To raise a steered drive, a crank's roller pushes up under a disc on the drive's vertical shaft. The same piece must end the steering at 90° each way. Datum: shaft axis, with y rearward and the drive straight.

The disc lies on the shaft's 60 mm head, round a 36 mm spigot, over four M5 threads on a 50 mm circle at 45°. A thin gear, 100 mm across, lies on top and shares the screws. It meshes with a long upright pinion, 20 mm across, at (−41, 41), which the disc's edge must clear as the drive rises.

The roller, 19 mm in diameter, touches from below between 35.5 and 46.4 mm behind the axis, and swings ±17.5 mm sideways. It pushes with 1,070 N, at any steering angle. Two fixed rubber-covered posts, 26 mm in diameter, stand at x = ±62, y = 23. Steering can press on one with 46 Nm. Bare 18 mm posts stand at (±50, −68) and must never be touched. We build 300 a year.

Contact pressure picks the material. A 19 mm roller with 1,070 N over 10.9 mm presses a flat steel face with about 600 MPa, which would mark mild steel. I use 6 mm wear steel of 450 HB, laser cut, drilled and blackened. It has plain holes only, since tapping such plate is slow.

The disc is 94 mm across, so at the top of the lift the whole roller lies under it. At 17.5 mm aside, 8 mm still bears. A wider disc would bear more, but the pinion's teeth begin 48 mm from the axis, 1 mm outside this one. The bore is 36.3 mm, an easy fit on the spigot.

A lug 20 mm wide points forward. Turned 90°, its flank is 10 mm from the axis line and just meets the rubber, whose edge is at 23 − 13 = 10 mm. It reaches 68 mm, past the post's centre at 62, yet clears the bare posts, which begin at 75 mm. The stop force is 46 / 0.062 = 740 N, or 30 MPa at the lug's root.

CAD program (CadQuery, mm):

```python
"""Lift disc."""

from math import cos, radians, sin
import cadquery as cq


def polar(radius, angle):
    return radius * cos(radians(angle)), radius * sin(radians(angle))


def circle_of(diameter, count, start=45):
    return [polar(diameter / 2, start + k * 360 / count) for k in range(count)]


CLEAR = {3: 3.4, 4: 4.5, 5: 5.5, 6: 6.6, 8: 9, 10: 11}
DISC_D, DISC_T, LUG_W, LUG_REACH = 94, 6, 20, 68
SPIGOT_D = 36
DISC_SCREWS = circle_of(50, 4)

lug = (
    cq.Workplane("XY")
    .center(0, -LUG_REACH / 2)
    .rect(LUG_W, LUG_REACH)
    .extrude(DISC_T)
    .edges("|Z")
    .fillet(3)
)

disc = (
    cq.Workplane("XY")
    .circle(DISC_D / 2)
    .extrude(DISC_T)
    .union(lug)
    .faces(">Z")
    .workplane(origin=(0, 0, 0))
    .hole(SPIGOT_D + 0.3)
    .pushPoints(DISC_SCREWS)
    .hole(CLEAR[5])
)

result = disc
```
